Three UV-C tubes stand side by side on a revolving carrier, and half their light goes backward. This part sends it out again, and hides the wiring behind it. Datum: the carrier's axis and mid-height; −y is the lit side.

- Tubes: 26 mm across, at x = −55, 0, 55 and y = −24.
- Two upright bars at x = ±27.5 have front faces at y = −5. At z = ±219 each has an M3 thread, for screws that also hold the lamp brackets in front.
- The end plates' inner faces are at z = ±303. This part must stay within 77 mm of the axis.
- A curved door closes the back; its edges are at x = ±73, y = 31.
- Leads for the upper lamp holders come forward at x = 11, z = 263, through a grommet for a 16 mm hole.
- A plug and a cable clip sit between the bars at z = −293 to −237. They are up to 40 mm wide, the plug stands forward to y = −11, and both must be reached from the front.
- The lamps give off 75 W. Build 600 a year.

A mirror of this length with straight folds is a sheet metal part: 1 mm aluminium 5052, laser cut, bent and polished. Aluminium reflects UV-C well, and this alloy bends to the corners' 1 mm inside radius without cracking.

The flat lies on the bars with its face at y = −6, 5 mm behind the tubes. It is 132 mm wide, against 136 mm over the three tubes. Both sides fold rearward to y = 24, toward the door's edges. They stiffen the sheet and screen the wiring from the side. At 605 mm long it has 0.5 mm of room at each end plate.

It needs no screws of its own: four 3.4 mm holes let the brackets' screws clamp it to the bars. A 16 mm hole takes the leads' grommet. At the foot a 46 × 62 mm window lets the plug stand through and gives access to the clip. Two rows of fourteen 6.5 mm holes let warm air through.

CAD program (CadQuery, mm):

```python
"""Carrier reflector."""

import math
import cadquery as cq

CLEAR = {3: 3.4, 4: 4.5, 5: 5.5, 6: 6.6, 8: 9.0}  # ISO 273 medium
SIDES = (-1, 1)


def both(points):
    return [(side * x, y) for side in SIDES for x, y in points]


SEAM = 0.5
LEAD_WAY_D = 16
HOLDER_H = 12
HOLDER_Z = 438 / 2 + HOLDER_H  # from a tube's middle to each holder's base
PLATE_Z = 303  # from the carrier's middle to each end plate
MIRROR_Y = -6
BAR_X = 27.5
LAMP_WAY = (11, PLATE_Z - 40)
PLUG_PLATE = (2 * BAR_X + 10, 62, 3)
PLUG_PLATE_Z = -265
SHEET = 1


def holes(places, diameter):
    """Holes through the sheet's upright middle, at (x, z)."""
    return front.pushPoints(places).circle(diameter / 2).extrude(-SHEET)


def bracket_screws():
    return both([(BAR_X, HOLDER_Z - 12)])


front = cq.Workplane("XZ", origin=(0, MIRROR_Y, 0))

# right half of the bent sheet's section, from the outer bend round to the inner one
run, rise = 71.5 - 66, 24 - MIRROR_Y
slant = math.hypot(run, rise)
half = [
    (66, MIRROR_Y),
    (71.5, 24),
    (71.5 - SHEET * rise / slant, 24 + SHEET * run / slant),
    (66 - SHEET * rise / (slant + run), MIRROR_Y + SHEET),
]
section = half + [(-x, y) for x, y in reversed(half)]

mirror_sheet = (
    cq.Workplane("XY")
    .workplane(offset=-PLATE_Z + SEAM)
    .polyline(section)
    .close()
    .extrude(2 * (PLATE_Z - SEAM))
    .faces("<Y[-2]")
    .edges("|Z")
    .fillet(2 - SHEET)
    .faces("<Y")
    .edges("|Z")
    .fillet(2)
)

# plug and clip are reached by this window, once the lower lamp bracket is off
window = (
    front.center(0, PLUG_PLATE_Z)
    .rect(2 * BAR_X - 9, PLUG_PLATE[1])
    .extrude(-SHEET)
    .edges("|Y")
    .fillet(3)
)

reflector = (
    mirror_sheet
    .cut(holes([(x, side * z) for side in SIDES for x, z in bracket_screws()], CLEAR[3]))
    .cut(holes([LAMP_WAY], LEAD_WAY_D))  # for the upper holders' leads
    .cut(window)
    .cut(holes(both([(56, z) for z in range(-135, 60, 14)]), 6.5))  # cooling
)

result = reflector
```
